A tracked robot's wheels hang on an 8 mm steel plate that must stand 12 mm off the hull's 3 mm mild-steel wall, and this part bridges that gap at each fixing point and stays on the wall for good. An M8 screw enters it either from outside, through the plate, reaching 10 mm in, or from inside, through the wall and an 8 mm gearbox ring, reaching 9 mm in. Each point takes about 1 kN of pull when all the wheels on that side hit their stops, and 0.5 kN of shear from the gearbox at peak torque; it lives in mud and rain, and 1,600 are needed a year.

At 1,600 a year this should be one simple piece for both uses. It is a plain round of S235, which welds readily to the wall: tapped on the bar, parted off and faced.

- The length is the gap, 12 mm, and both ends are square so that the plate seats flat.
- The M8 thread runs right through, so the same piece takes a screw from either end. The screw from inside, which reaches less far in, still holds over 9 mm, more than its own diameter.
- The diameter is 28 mm. That leaves 10 mm of metal round the thread, and a weld up to 88 mm long round the foot, which spreads the 1 kN pull over the thin wall.
- Both ends have 0.5 mm chamfers.

It is welded on before the hull is powder coated, with the thread masked.

The part in FreeCAD (millimetres):

```python
"""Side boss."""

import FreeCAD as App
import Part
from FreeCAD import Vector

EDGE = 0.5  # lead-in chamfer of turned pieces
BOSS_D, BOSS_L = 28, 12


def make_side_boss():
    boss = Part.makeCylinder(BOSS_D / 2, BOSS_L)
    rims = [e for e in boss.Edges if isinstance(e.Curve, Part.Circle)]
    boss = boss.makeChamfer(EDGE, rims)
    hole = Part.makeCylinder(8 / 2, BOSS_L + 2, Vector(0, 0, -1))  # M8
    return boss.cut(hole)


result = make_side_boss()
Part.show(result)
```
